Track rollers turn on fixed shafts in an oil bath, with one bearing at each end. The shaft is 34.84 mm in diameter, hard and ground. The roller has a 43 mm bore for the bearing, and outside it a recess 56 mm in diameter and 4 mm deep. Counting outward from the recess's floor, a hard ring on the shaft has its face at 3.3 mm; that face is 49 mm across and takes the side load. Inward, 40 mm of the bore is available. A roller normally carries 5.3 kN, and 18.4 kN on a kerb, shared by its two bearings. Sideways it can see 4.2 kN, standing or steering. At full speed the bearing turns round the shaft at 0.15 m/s. With 32 in a machine, that makes 1,600 a year.

Slow sliding in oil under shock suits a plain bronze bush; a rolling bearing would have little room between a 35 mm shaft and a 43 mm bore. I turn it from phosphor bronze tube.

The bore is 35 mm, for 0.16 mm of play before it is pressed in. Over about 42.5 mm of bearing length, a kerb gives 9,200/(35 x 42.5) = 6.2 MPa. The outside is 43.07 mm, a press fit, with a 2 mm taper at the inner end to start it straight.

Side load needs its own face, so a flange 52 mm across and 3 mm thick lies in the recess. It leaves 0.3 mm of end float to the ring. The ring touches it on about 870 mm², so 4.2 kN gives 4.8 MPa. A small chamfer at the flange end of the bore keeps that edge from scraping the shaft.

The model, in FreeCAD:

```python
"""Roller bush."""

import FreeCAD as App
import Part
from FreeCAD import Vector

BUSH_PRESS = 0.07
ROLLER_SHAFT_D = 35
ROLLER_BUSH_D = 43
BUSH_LENGTH = 40
BUSH_FLANGE = 3
SEAL_RING_D = 52


def half_section(points):
    """A closed outline of (radius, z), to be revolved about Z."""
    corners = [Vector(r, 0, z) for r, z in points]
    return Part.Face(Part.makePolygon(corners + corners[:1]))


def turned(points):
    return half_section(points).revolve(Vector(0, 0, 0), Vector(0, 0, 1), 360)


def bush_outline(seat_d, flange_d):
    r = (seat_d + BUSH_PRESS) / 2
    return [(r - 0.5, -BUSH_LENGTH), (r, -BUSH_LENGTH + 2), (r, 0), (flange_d / 2, 0), (flange_d / 2, BUSH_FLANGE)]


bore = ROLLER_SHAFT_D
seat_d = ROLLER_BUSH_D
flange_d = SEAL_RING_D

result = turned([(bore / 2, -BUSH_LENGTH), *bush_outline(seat_d, flange_d), (bore / 2 + 0.5, BUSH_FLANGE), (bore / 2, BUSH_FLANGE - 0.5)])
Part.show(result)
```
